This is the half of a robot's hollow left arm that faces the body. It closes the outward half along a flat plane, with an outline that reaches 304 mm from the shoulder axis to the tip, 97 mm the other way and about 195 mm across. The rims of the two halves are glued together at that plane, with a glue line of 0.15 mm. The joint plane leans 11° from square to the shoulder axis, with the tip farther from the body, so the round stem that carries the arm, 64 mm in diameter and centred on that axis, passes through this part at that angle. Inside, the stem's 87 mm flange offers a bonding face 7.35 mm below the plane. A post 270 mm toward the tip and 8 mm forward takes a 2.9 mm tapping screw. Expect 150 N at the tip when someone forces the arm. Hands may pass between arm and body. Volume: 200 a year.

The arm swings close to the body, so this half is kept shallow and flat: 10 mm deep, with its edge rounded over that depth so that no sharp corner meets a hand. It is vacuum formed in ABS with a 2.5 mm wall, then routed and painted.

The opening follows from the lean. A 64 mm stem cut at 11° measures 65.2 mm along the arm, and it shifts another 0.5 mm through the wall. The hole is therefore a slot of 66.6 × 64.6 mm, which leaves 0.3 to 0.5 mm all round. Its centre lies on the shoulder axis at the middle of this wall. Measured along the joint plane, that is 1.7 mm from the point where the axis crosses the plane, away from the tip, because the stem has moved that far by the time it reaches this wall: 8.75 × tan 11°.

Round the opening a band about 10 mm wide is left for glue on the flange. Far from that joint only the glued rims, 2.5 mm wide, hold the tip, and they could peel open there, so one 3.4 mm hole takes a screw into the post.

The part in build123d (millimetres):

```python
"""Left fin inner."""

from functools import cache
from math import asin, cos, radians, sin, tan
from build123d import *

UP = (0, 0, 1)
CLEAR = {3: 3.4, 4: 4.5, 5: 5.5, 6: 6.6, 8: 9}  # ISO 273 medium
BOND = 0.15  # glue line
FIN_FLARE = 11
FIN_EDGE = [(-97, 6), (-52, -62), (40, -90), (150, -80), (262, -52), (304, -4), (268, 45), (160, 96), (40, 105), (-58, 78)]  # along the fin, rearward
FIN_BACK = 10
FIN_WALL = 2.5
FIN_SCREW = (270, -8)
BOSS_D = 64


def loop(points):
    return Wire([Edge.make_spline(list(points), periodic=True, parameters=list(range(len(points) + 1)))])


def smooth_face(points, grow=0.0, count=60):
    """The face inside a smooth closed curve through anticlockwise points, grown all round."""
    curve = Edge.make_spline([Vector(p) for p in 3 * points + points[:1]])
    return Face(loop([curve @ t + (curve % t).cross(Vector(UP)) * grow for t in ((1 + k / count) / 3 for k in range(count))]))


@cache
def fin_back(inset=0.0):
    """The fin's flat inner side, with its rounded edge."""
    edge, sections = smooth_face(FIN_EDGE).outer_wire(), []
    r = FIN_BACK + 0.5 - inset
    first, last = asin(0.5 / r), radians(80)
    for step in range(6):
        turn = first + (last - first) * step / 5
        drop = FIN_BACK - inset if step == 5 else r * sin(turn) - 0.5
        sections.append(loop([edge @ (k / 48) - (edge % (k / 48)).cross(Vector(UP)) * (FIN_BACK + 0.5 - r * cos(turn)) - Vector(0, 0, drop) for k in range(48)]))
    return Solid.make_loft(sections)


def boss_opening():
    with BuildSketch() as opening:
        with Locations(((FIN_WALL / 2 - FIN_BACK) * tan(radians(FIN_FLARE)), 0)):
            SlotOverall(BOSS_D + 2.6, BOSS_D + 0.6)
    return opening.sketch


@cache
def make_left_fin_inner():
    with BuildPart() as fin:
        add(fin_back())
        split(bisect_by=Plane.XY.offset(-BOND / 2), keep=Keep.BOTTOM)
        add(fin_back(FIN_WALL), mode=Mode.SUBTRACT)
        with BuildSketch():
            add(boss_opening())
            with Locations(FIN_SCREW):
                Circle(CLEAR[3] / 2)
        extrude(amount=-2 * FIN_BACK, mode=Mode.SUBTRACT)
    return fin.part


result = make_left_fin_inner()
```
